Please design the seat between a coil spring and the tip of a robot's suspension rocker; we need 6,000 a year.

It slides on a fixed upright steel rod, 10 mm across. Heights are from the boss at the rod's foot. A fixed sleeve round the rod, 13 mm outside, stops the seat's upper face at 40.5 mm.

The spring is 30 mm outside, with 2 mm wire. It stands 2 mm below the boss's face and must be 39 mm long when fitted, giving 42 N.

The seat also carries a rubber buffer, 22 mm outside, 12.7 mm bore and 24 mm long, which must meet the boss after 13 mm of travel.

The rocker's tip is 26 mm wide, with a slot round the sleeve, 14 mm wide and 21 mm long fore and aft. It waits 0.5 mm above the seat and tilts forward by up to 7° as it pushes down, with 200 N at worst. Expect floor dust and no grease.

The heights settle the plate: 40.5 less 24 of buffer and 13 of travel leaves 3.5 mm, which also gives the spring its 39 mm.

Acetal slides on steel without grease, and at 6,000 a year a small mould pays. The bore is 10.24 mm at the top and opens slightly downward as draft.

The upper face is flat only to 20 mm diameter. Beyond that it falls 0.9 mm in 6.7 mm, or 7.7°. That is steeper than the rocker's 7°, so the push lands close round the slot and not out at the seat's rim, and the seat is less inclined to jam.

A 3 mm lip, 30.4 mm inside, centres the spring. The hub below is about 13 mm across, so the 12.7 mm buffer grips it. It is 16 mm long, which leaves the buffer's last 8 mm free to squeeze before the hub could touch the boss.

CAD program (CadQuery, mm):

```python
"""Spring seat. Slides on the rod. Its face, at Z = 0, slopes away under the tilting rocker; its hub carries the buffer."""

import cadquery as cq

ROD_D = 10
SPRING_D = 30
SLEEVE_D, SEAT_FLANGE_T, SEAT_HUB_L = 13, 3.5, 16


def turned(*outline):
    """A round part from its (radius, z) outline."""
    return cq.Workplane("XZ").polyline(outline).close().revolve(360, (0, 0), (0, 1))


fit, hub, skirt, under = ROD_D / 2 + 0.12, SLEEVE_D / 2, SPRING_D / 2 + 0.2, -SEAT_FLANGE_T
end = under - SEAT_HUB_L

result = turned(
    (fit, 0), (10, 0), (skirt + 1.5, -0.9), (skirt + 1.6, under - 3), (skirt + 0.1, under - 3), (skirt, under), (hub + 0.05, under),
    (hub - 0.1, end + 0.3), (hub - 0.4, end), (fit + 0.5, end), (fit + 0.15, end + 0.5),
)
```
